We need the bar between two ball joints in a robot's ankle linkage. One joint sits on a motor's crank, the other on the foot.

- Ball centres: 150.5 mm apart at the nominal setting.
- At each end: a bought rod end with a right-hand M6 male thread. The thread starts 14 mm and ends 36 mm from the ball's centre. A lock nut 3 mm thick goes on it, with its far face 21 mm from the ball's centre.
- Length must be adjustable at assembly, and the bar must be held still while the nuts are tightened.
- Force: 1.8 kN push or pull at worst; the controller allows no more than 2.2 kN.
- Room: with the foot flat, the shin's front face lies 11 mm behind the line between the balls; a groove in it makes room for the bar when the foot tilts. The crank's face lies 7.5 mm behind the crank's ball. At full toe-up (45°) and roll (15°) the bar swings across that face and passes the crank's edge 35 mm from the crank's ball; the foot's ball then lies 6 mm further back than the crank's.
- Dry indoor use, 100 a year.

Hexagon bar already has the flats a spanner needs, so the part is sawn, drilled and tapped, with no milling. I take 42CrMo4, 9 mm across flats and 108.5 mm long: the 150.5 mm between balls, less 21 mm at each end.

Each end is tapped M6, 18 mm deep. The rod end enters by 15 mm, which leaves 3 mm for shortening. Both threads are right-handed, so the length is set by turning a rod end before its ball goes on its pin, in half-millimetre steps of half a turn.

The tapped ends are the weakest place. There the hexagon keeps 42 mm², and 2.2 kN gives 53 MPa. Buckling is no concern: a pin-ended bar of this section and 150 mm length holds about 36 kN. Across its corners the bar is 10.4 mm, so it clears the shin by more than 5 mm with the foot flat. The tightest place is the crank's edge at full toe-up and roll: there the line between the balls is 7.5 − 6 × 35/150.5 = 6.1 mm in front of the crank's face, and a corner of the bar takes 5.2 mm of that. The 0.9 mm left is enough, but it rules out a thicker bar.

CAD program (OpenSCAD, mm):

```openscad
// Short rod.

$fn = 96;
eps = 0.3;

ANKLE_Z = 50;
KNEE_Z = 349;
ANKLE = [-12, -16, ANKLE_Z - KNEE_Z];  // from the knee
NOSE = 2.5;
SHIN_SEAT = -24;
CRANK_AT = [-6, -151];
CRANK_FACE = SHIN_SEAT - NOSE;
CRANK_R = 21;
CRANK_T = 5;
CRANK_DROOP = 4;  // below level with the foot flat, so that each stroke lies midway between its dead centres
CRANK_BOSS = 3;  // the balls stand close to the output bearings; the long rod passes over the lower crank
// the foot's balls: ahead of the ankle, below it and to each side
LEVER = 24.5;
LEVER_DROP = 4;
ROD_X = 16.5;
ROD_AF = 9;
ROD_END_L = 21;
ROD_THREAD = 18;
BALL_W = 9;
ROD_SHANK = 6;

function polar(r, angle) = [r * cos(angle), r * sin(angle)];

// The middles of the rod's two balls, from the knee.
pin = polar(CRANK_R, -CRANK_DROOP);
top = [CRANK_AT[0] - pin[0], CRANK_FACE - CRANK_T - CRANK_BOSS - BALL_W / 2, CRANK_AT[1] + pin[1]];
bottom = ANKLE + [-ROD_X, -LEVER, -LEVER_DROP];

rod_length = norm(top - bottom) - 2 * ROD_END_L;

module tapped(size, depth) {
    translate([0, 0, -eps])
        cylinder(d = size, h = depth + eps);
}

module rod() {
    difference() {
        cylinder(r = ROD_AF / 2 / cos(30), h = rod_length, $fn = 6);
        tapped(ROD_SHANK, ROD_THREAD);
        translate([0, 0, rod_length])
            mirror([0, 0, 1])
                tapped(ROD_SHANK, ROD_THREAD);
    }
}

rod();
```
